Three frames stiffen the thin walls of a rectangular vacuum chamber from outside. Each frame is closed from two identical pieces; this is that piece.

Datum: the chamber's axis, x toward this piece's side.
- Chamber outside: 305 × 280, corner radius 27.5, stainless 304, 2.5 mm thick. The frame must fit it tightly and act as one piece with it.
- Air load: 0.101 MPa on a band 86 mm wide, so 8.7 N per mm of frame.
- Temperature: 265 °C in use, 320 °C in a fault, where 304 has a proof stress of 107 MPa.
- A weld bead runs along the wall at (112, −140).
- Two ceramic tubes, 6 mm across, pass parallel to the axis at (163.5, −133) and (133, −151).
- Insulation leaves a space of 379 × 346 round the axis.
- 12,000 a year.

A closed frame carries the load round the corners, so the wall needs no thickness for it. I cut it flat from 3 mm stainless 304, which grows with the wall and welds to it. A strip bent on edge would buckle.

The frame is 29 mm high on the flats and about 34 at the corners, where the moment is greatest. Outside it measures 363 × 338, leaving 8 and 4 mm to the insulation. With the wall as its inner flange I estimate 67 MPa, to be proven by test.

The halves can be drawn tight on the wall before welding. The joints lie 85 mm off the middle of roof and floor, close to where the bending changes sign, so the butt welds carry little.

A notch of 3 mm radius clears the weld bead. Holes of 6.5 mm pass the tubes.

CAD program (CadQuery, mm):

```python
"""Hoop half. Two are drawn tight round the chamber and butt welded over its roof and floor, where the bending changes its sign."""

import cadquery as cq

ROOM_W = 300
ROOM_H = 275
ROOM_R = 25
WALL = 2.5
OUT_X, OUT_Z = ROOM_W / 2 + WALL, ROOM_H / 2 + WALL
SEAM_X = 112  # the weld bead on the chamber's wall, from the chamber's axis
HOOP_T, HOOP_H, HOOP_R = 3, 29, 45  # closed frames round the walls, which carry the air's load round the corners
HOOP_JOINT = 85
HOOP_NOTCH = 3
TUBE_HOLE = 6.5
TUBE_UP = 11
TUBE_ASIDE = 133
TUBES = [(OUT_X + TUBE_UP, TUBE_ASIDE), (TUBE_ASIDE, OUT_Z + TUBE_UP)]  # the two ceramic tubes, from the chamber's axis: toward x, toward -y


def round_room(grow):
    """Width, height and corner radius of an outline that lies so far outside the chamber's inner face."""
    return ROOM_W + 2 * grow, ROOM_H + 2 * grow, ROOM_R + grow


def rounded_plate(width, height, radius):
    return cq.Workplane("XY").rect(width, height).extrude(HOOP_T).edges("|Z").fillet(radius)


x, y = OUT_X + HOOP_H, OUT_Z + HOOP_H
half = (
    cq.Workplane("XY")
    .polyline([(HOOP_JOINT, y), (HOOP_JOINT, 0), (-HOOP_JOINT, 0), (-HOOP_JOINT, -y), (x, -y), (x, y)])
    .close()
    .extrude(HOOP_T)
)
notch = cq.Workplane("XY").center(SEAM_X, -OUT_Z).circle(HOOP_NOTCH).extrude(HOOP_T)
tube_holes = (
    cq.Workplane("XY")
    .pushPoints([(across, -up) for across, up in TUBES])
    .circle(TUBE_HOLE / 2)
    .extrude(HOOP_T)
)

hoop = (
    rounded_plate(2 * x, 2 * y, HOOP_R)
    .cut(rounded_plate(*round_room(WALL)))
    .intersect(half)
    .cut(notch)  # clears the wall's seam
    .cut(tube_holes)  # near the neutral axis of hoop and wall
)

result = hoop
```
